A long duplex chain in a pallet shuttle runs level between two equal sprockets, 870 mm apart, and its upper run sags onto the frame. It needs a support at each of two frame webs; 600 a year.

Measure from the line through the sprockets' axes. The chain's pitch lines are 48.2 mm above and below it, and the link plates are 14.73 mm high. The web between the runs reaches from 34 below the line to 34 above, and has M6 threads 22 above and 22 below, in the chain's middle plane. The chain moves to and fro by about 150 mm at 76 mm/s. Each run has a turnbuckle in it, with a sleeve and lock nuts 16 mm across flats and 18.5 across corners. At one end of the stroke the lower turnbuckle's lock nut reaches in under one of the two supports, 4.3 mm past the web's face that carries it. Only its own weight bears on the support, under 20 N. Nobody will grease it.

With so light a load and no grease, a plain acetal block does the work of a roller. It is cut from 20 mm plate and drilled through its edge for two M6 screws.

The room between the two runs' link plates is 96.4 − 14.7 = 81.7 mm. A shoe 81.3 high would lie 0.2 mm from each run's link plates and hold the upper run straight. But it wouldn't clear the lower turnbuckle: a corner of the lock nut reaches up to 48.2 − 9.2 = 39.0 mm below the line, and 4.3 mm in from its back such a shoe would still reach down to 39.8, so the nut could strike it by 0.8 mm. So the shoe is 76 mm high, which is 38 each way: that clears the nut by 1 mm or more and still stands 4 mm past the web, and the upper run sags 2.9 mm before it rests. With those 4 mm at top and bottom, the chain still can't reach the steel web's edges. Its length along the chain is 24 mm, and all four corners have an 8 mm radius so that link plates slide on from either direction. The shape is symmetrical and can't be fitted upside down.

CAD program (CadQuery, mm):

```python
"""Chain shoe. Lies between the timing chain's runs and carries the upper one; its back is x = 0."""

import cadquery as cq

SHOE_L, SHOE_H, SHOE_T, SHOE_SCREWS = 24, 76, 20, 44  # the height clears the lower turnbuckle's lock nut by 1
CLEAR = {3: 3.4, 4: 4.5, 5: 5.5, 6: 6.6, 8: 9, 10: 11}
SIDES = (-1, 1)

screw_holes = (
    cq.Workplane("YZ", origin=(0, 0, SHOE_T / 2))
    .pushPoints([(s * SHOE_SCREWS / 2, 0) for s in SIDES])
    .circle(CLEAR[6] / 2)
    .extrude(SHOE_L)
)

shoe = (
    cq.Workplane("XY")
    .box(SHOE_L, SHOE_H, SHOE_T, centered=(False, True, False))
    .edges("|Z")
    .fillet(8)
    .cut(screw_holes)
)

result = shoe
```
